The carriage carries a drawing pin along a 45 mm square tube over wet sand. Datum: tube axis at mid-length; x right, y along, z up; sand at z = -77.

- Guides: 625 bearings (5 x 16 x 5) on all four faces, play adjustable.
- Servo: case 40.4 x 20, screws on 49.5 x 10, upright, ears seated at x = 75, output along x at y = 0, z = -30. The pin takes 15 N along y at x = 89, z = -86.
- Servo lead: 3 thick, leaves the case downward at x = 52.3. Its plug joins the chain's lead in a coupling 4.6 x 28 x 10, tied to the carriage at x = -43.8, y = 40, z = 20.
- Belt: 6 wide, tooth tips at x = -5.4, centre z = 56.9. Hold both ends; pull 40 N. The return strand passes at x = 5.4.
- Cable chain: two M3 screws from above at x = -24, y = 38 and 78, seat z = 42.
- End stops: fixed edges with their underside at z = 69, 1722 apart; travel between them at least 1400.
- Home switch, +y end: its roller, z = 64.3 to 67.3, stands free at x = -0.45, trips at 1.55 and may go to 2.35.

Salt and sand. One a year.

So many seats round one tube are simplest in one print. I use PETG: a body 77 square and 200 long with a 47 bore, standing on end.

Two bearings sit on each face at each end, on 5 mm pins at y = ±94. The pin's drag acts 143 below the belt and makes 15 x 0.143 = 2.1 N m, so the upper and lower bearings take only 11 N over 188. It also acts 94 to the right of the belt: 15 x 0.094 = 1.4 N m, or 7.5 N on the side bearings. The upper and right pins are fixed. The lower and left ones lie in slots, and set screws press them to the tube.

The drag runs along y, across the print's layers. Ways for four M6 tie rods in the corners let the rods press the layers together and keep the pins in.

Two tapered arms with a hood hold the servo; its window has a gable, so it prints without support. Two fins, 7.4 thick, carry the belt on ridges at 2 mm pitch and meet the stops. A 30 degree ramp on one fin lifts the switch's roller, and the fin's face at x = 2 keeps it pressed.

CAD program (CadQuery, mm):

```python
"""Carriage."""

import math
import cadquery as cq

BEAM = 45
BEAM_Z = 77
SHELF_Z = 146
SHELF_T = 7
SHELF_TOP = SHELF_Z + SHELF_T
INSERT_D = 4
INSERT_L = 6
PILOT_2_9 = 2.3  # for thread-forming screws
MOTOR_SEAT = 6
PITCH = 2
BELT_W = 6
BELT_LAND = 0.254
BELT_TOOTH_H = 0.75
SMALL_TEETH = 20
SMALL_R = SMALL_TEETH * PITCH / (2 * math.pi)
PULLEY_HUB_L, PULLEY_FLANGE_T, PULLEY_FACE = 7, 1, 7
PULLEY_MID = PULLEY_HUB_L + PULLEY_FLANGE_T + PULLEY_FACE / 2
WASHER = {2: (2.2, 5, 0.3), 3: (3.2, 7, 0.5), 6: (6.4, 12, 1.6), 8: (8.4, 16, 1.6)}
B625 = (5, 8.5, 16, 5)
SHIM = WASHER[8][2]
PULLEY_GAP = MOTOR_SEAT + SHIM  # from a motor's face to its pulley
BELT_Z = SHELF_TOP - PULLEY_GAP - PULLEY_MID
BELT_INSIDE = SMALL_R - BELT_LAND - BELT_TOOTH_H
CARRIAGE_L, CARRIAGE_W, CARRIAGE_BORE = 200, 77, 47
GUIDE_PRELOAD = 0.02  # the bearings press on the beam
GUIDE_R = (BEAM + B625[2]) / 2 - GUIDE_PRELOAD
GUIDE_Y, GUIDE_SPREAD = 94, 16
GUIDE_SLOT, GUIDE_SLOT_DEEP, GUIDE_GAP = 6.4, 15, 5.4
PIN_SLOT = (6, 5.4)
TIE_HOLE = 6.3
FIN_FACE, FIN_TOP, FIN_IN, FIN_SADDLE, FIN_ROOT = 2, 73, 42, (12, 44), 6
CLAMP_Y = 80
CLAMP_L = 30
CLAMP_PITCH = 16
RIDGE_H = 0.5
CLAMP_Z = BELT_Z - BEAM_Z
SERVO_X, SERVO_Z = 75, -30  # the ears' seat and the output
ARM_ROOT_Y, ARM_TIP_Y = (-58, 58), (-16, 20)
UPPER_ARM, LOWER_ARM = ((-7, 13), (0, 13)), ((-38.5, -25), (-51, -40))  # heights at the root and at the tip
HOOD_TOP, HOOD_Y = 27, (-58, -14)
SERVO_L = 40.4
SERVO_W = 20
SERVO_DOWN = 26.7
SERVO_AXIS = 10.1
SERVO_MID = SERVO_AXIS - SERVO_L / 2
SERVO_HOLES = [(SERVO_MID + x * 49.5 / 2, y * 10 / 2) for x in (-1, 1) for y in (-1, 1)]
LEAD_GROOVE = [(0, -2.5), (3, -2.5), (4.5, -1), (4.5, 1), (0, 5.5)]  # depth and width; lead and grommet slide in along it, between the lower screws
LEAD_PORT_L = 13  # at the groove's end; it passes the servo's plug
SERVO_COUPLING = (4.6, 28, 10)  # joins the servo's own lead to the chain's, on the carriage's left side
LUG_H, LUG_L, LUG_W, LUG_SLOT = 3, 12, 8, (1.4, 3.2)  # the coupling is tied to this lug
SERVO_COUPLING_AT = (-CARRIAGE_W / 2 - LUG_H - SERVO_COUPLING[0] / 2, 40, 20)
CHAIN_PITCH = 20
CHAIN_H = 27
CHAIN_Z = SHELF_Z - CHAIN_H
CHAIN_MOVING_X, CHAIN_MOVING_Y = -24, 78
CHAIN_BOLTS = (0, 2 * CHAIN_PITCH)  # each end is bolted through its last pivot and the last but two, which are drilled out
CHAIN_PAD_W = 16
SWITCH_T = 6.4
RAMP_DEEP, RAMP_ANGLE = 3.5, 30  # on the fin's end; it lifts the roller

GUIDE_PINS = [
    cq.Location((0, end * GUIDE_Y, 0), (0, 1, 0), turn) * cq.Location((GUIDE_R, 0, 0))
    for end in (-1, 1)
    for turn in (0, 90, 180, 270)
]
FIXED_PINS, SET_PINS = ([pin for k, pin in enumerate(GUIDE_PINS) if k % 4 in sides] for sides in ((0, 3), (1, 2)))
GUIDES = [pin * cq.Location((0, 0, k * GUIDE_SPREAD)) for pin in GUIDE_PINS for k in (-1, 1)]
SERVO_SEAT = cq.Plane(origin=(SERVO_X, 0, SERVO_Z), xDir=(0, 0, -1), normal=(1, 0, 0))
CHAIN_SEATS = [(CHAIN_MOVING_X, CHAIN_MOVING_Y - s) for s in CHAIN_BOLTS]

half, end = CARRIAGE_W / 2, CARRIAGE_L / 2
carriage = cq.Workplane("XY").box(CARRIAGE_W, CARRIAGE_L, CARRIAGE_W).edges("|Y").chamfer(1)

# Two fins for the belt's ends, on a low rib
fins = (
    cq.Workplane("YZ", origin=(-BELT_INSIDE, 0, 0))
    .polyline([
        (-end, half), (end, half), (end, FIN_TOP), (FIN_IN, FIN_TOP), FIN_SADDLE,
        (-FIN_SADDLE[0], FIN_SADDLE[1]), (-FIN_IN, FIN_TOP), (-end, FIN_TOP),
    ])
    .close()
    .extrude(BELT_INSIDE + FIN_FACE)
)
rib = (
    cq.Workplane("XZ", origin=(0, end, 0))
    .polyline([(FIN_FACE, half), (FIN_FACE + FIN_ROOT, half), (FIN_FACE, FIN_SADDLE[1])])
    .close()
    .extrude(CARRIAGE_L)
)
clamp_holes = (
    cq.Workplane("YZ", origin=(FIN_FACE, 0, 0))
    .pushPoints([(y, CLAMP_Z + k * CLAMP_PITCH / 2) for y in (-CLAMP_Y, CLAMP_Y) for k in (-1, 1)])
    .circle(PILOT_2_9 / 2)
    .extrude(-(BELT_INSIDE + FIN_FACE))
)
carriage = carriage.union(fins).union(rib).cut(clamp_holes)

ridges = cq.Workplane("XY", origin=(-BELT_INSIDE, 0, CLAMP_Z - BELT_W / 2))  # ridges at the GT2 pitch
ridge_count = CLAMP_L // PITCH - 1
for middle in (-CLAMP_Y, CLAMP_Y):
    for k in range(ridge_count):
        y = middle + (k - (ridge_count - 1) / 2) * PITCH
        ridges = ridges.polyline(
            [(0, y - RIDGE_H - 0.1), (0, y + RIDGE_H + 0.1), (-RIDGE_H, y + 0.1), (-RIDGE_H, y - 0.1)]
        ).close()
carriage = carriage.union(ridges.extrude(BELT_W))

ramp = (  # the ramp for the home switch's roller, below the face that meets the end stop
    cq.Workplane("XY", origin=(FIN_FACE, end, SHELF_Z - BEAM_Z))
    .polyline([(0, 0), (-RAMP_DEEP, 0), (0, -RAMP_DEEP / math.tan(math.radians(RAMP_ANGLE)))])
    .close()
    .extrude(-SWITCH_T)
)
carriage = carriage.cut(ramp)

# Pad for the cable chain
pad, first = CHAIN_Z - BEAM_Z, CHAIN_SEATS[1][1] - CHAIN_PITCH / 2
chain_pad = (
    cq.Workplane("YZ", origin=(CHAIN_MOVING_X - CHAIN_PAD_W / 2, 0, 0))
    .polyline([(first - 4, half), (end - GUIDE_SLOT_DEEP - 1, half), (end - GUIDE_SLOT_DEEP - 1, pad), (first, pad)])
    .close()
    .extrude(CHAIN_PAD_W)
)
chain_holes = (
    cq.Workplane("XY", origin=(0, 0, pad))
    .pushPoints(CHAIN_SEATS)
    .circle(INSERT_D / 2)
    .extrude(-(INSERT_L + 2.5))
)
lug = (  # the coupling's lug
    cq.Workplane("XY", origin=(-half, SERVO_COUPLING_AT[1], SERVO_COUPLING_AT[2] - LUG_W / 2))
    .polyline([
        (0, LUG_L / 2 + LUG_H), (-LUG_H, LUG_L / 2), (-LUG_H, -LUG_L / 2), (0, -LUG_L / 2 - LUG_H),
        (0, -LUG_SLOT[1] / 2), (-LUG_SLOT[0], -LUG_SLOT[1] / 2), (-LUG_SLOT[0], LUG_SLOT[1] / 2), (0, LUG_SLOT[1] / 2),
    ])
    .close()
    .extrude(LUG_W)
)
carriage = carriage.union(chain_pad).cut(chain_holes).union(lug)

# Two tapered arms hold the servo; a hood braces the upper one
for root, tip in (UPPER_ARM, LOWER_ARM):
    arm = (
        cq.Workplane("YZ", origin=(half - 1, 0, 0))
        .moveTo(sum(ARM_ROOT_Y) / 2, sum(root) / 2)
        .rect(ARM_ROOT_Y[1] - ARM_ROOT_Y[0], root[1] - root[0])
        .workplane(offset=SERVO_X - (half - 1))
        .moveTo(sum(ARM_TIP_Y) / 2, sum(tip) / 2)
        .rect(ARM_TIP_Y[1] - ARM_TIP_Y[0], tip[1] - tip[0])
        .loft()
    )
    carriage = carriage.union(arm)
keel = carriage.faces().filter(lambda face: face.normalAt().z < -0.9).sort(lambda face: face.Center().z)[0]
carriage = keel.edges().filter(lambda edge: edge.Center().x > half + 1).chamfer(1)

arm_top = UPPER_ARM[0][1]
hood = (
    cq.Workplane("YZ", origin=(half - 1, 0, 0))
    .polyline([(HOOD_Y[0], arm_top), (HOOD_Y[1], arm_top), (HOOD_Y[1], HOOD_TOP)])
    .close()
    .workplane(offset=SERVO_X - 4 - (half - 1))
    .polyline([(HOOD_Y[1] - 3, arm_top), (HOOD_Y[1], arm_top), (HOOD_Y[1], arm_top + 1)])
    .close()
    .loft()
)
carriage = carriage.union(hood)

u, v = SERVO_L / 2 + 0.3, SERVO_W / 2 + 0.3
window = (  # window for a standard servo; its gable prints without support
    cq.Workplane(SERVO_SEAT)
    .center(SERVO_MID, 0)
    .polyline([(-u, -v), (u, -v), (u, v), (0, v + u), (-u, v)])
    .close()
    .extrude(-SERVO_DOWN - 1)
)
servo_holes = cq.Workplane(SERVO_SEAT).pushPoints(SERVO_HOLES).circle(PILOT_2_9 / 2).extrude(-12)
groove = (  # the way of the servo's lead
    cq.Workplane(SERVO_SEAT)
    .center(SERVO_MID + u, 0)
    .polyline(LEAD_GROOVE)
    .close()
    .extrude(-SERVO_DOWN - 1)
)
low, eaves = LEAD_GROOVE[1][1], LEAD_GROOVE[3][1]
port = (
    cq.Workplane("XY", origin=(SERVO_X - SERVO_DOWN - 1, 0, SERVO_Z))
    .polyline([(0, low), (LEAD_PORT_L, low), (LEAD_PORT_L, eaves), (LEAD_PORT_L / 2, eaves + LEAD_PORT_L / 2), (0, eaves)])
    .close()
    .extrude(LOWER_ARM[1][0] - SERVO_Z)
)
carriage = carriage.cut(window).cut(servo_holes).cut(groove).cut(port)

# The beam's way, and sixteen 625 bearings on eight pins
carriage = carriage.cut(cq.Workplane("XY").box(CARRIAGE_BORE, CARRIAGE_L, CARRIAGE_BORE))

boss = (GUIDE_SLOT - GUIDE_GAP) / 2
guide_slot = cq.Workplane("XY").box(B625[2] + 2, 2 * (GUIDE_SLOT_DEEP - end + GUIDE_Y), GUIDE_SLOT)
for side in (-1, 1):  # these touch the inner rings only
    guide_slot = guide_slot.cut(
        cq.Solid.makeCone(
            B625[1] / 2, B625[1] / 2 + boss, boss, pnt=cq.Vector(0, 0, side * GUIDE_GAP / 2), dir=cq.Vector(0, 0, side)
        )
    )
carriage = carriage.cut(cq.Compound.makeCompound([guide_slot.val().moved(guide) for guide in GUIDES]))

fixed_way = cq.Workplane("XY", origin=(0, 0, -half)).circle(B625[0] / 2).extrude(CARRIAGE_W)
for pin in FIXED_PINS:
    carriage = carriage.cut(cq.Workplane(obj=fixed_way.val().moved(pin)))

# A 45 degree roof along y over the lying slot, so that it prints without drooping
r, half_flat, spread = PIN_SLOT[1] / 2, 1, (PIN_SLOT[0] - PIN_SLOT[1]) / 2
foot = r * math.cos(math.pi / 4)
top = 2 * foot + spread - half_flat
set_way = (
    cq.Workplane("XY", origin=(0, 0, -half))
    .moveTo(-half_flat, top)
    .lineTo(half_flat, top)
    .lineTo(foot + spread, foot)
    .threePointArc((r + spread, 0), (spread, -r))
    .lineTo(-spread, -r)
    .threePointArc((-r - spread, 0), (-foot - spread, foot))
    .close()
    .extrude(CARRIAGE_W)
)
set_insert = cq.Workplane("YZ").circle(INSERT_D / 2).extrude(half - GUIDE_R)
for pin in SET_PINS:
    carriage = carriage.cut(cq.Workplane(obj=set_way.val().moved(pin)))
    carriage = carriage.cut(cq.Workplane(obj=set_insert.val().moved(pin)))

tie_way = (  # eight-sided ways for the tie rods
    cq.Workplane("XZ", origin=(0, end, 0))
    .polygon(8, TIE_HOLE / math.cos(math.pi / 8))
    .extrude(CARRIAGE_L)
    .rotate((0, 0, 0), (0, 1, 0), 22.5)
)
for x in (-GUIDE_R, GUIDE_R):
    for z in (-GUIDE_R, GUIDE_R):
        carriage = carriage.cut(tie_way.translate((x, 0, z)))

result = carriage
```
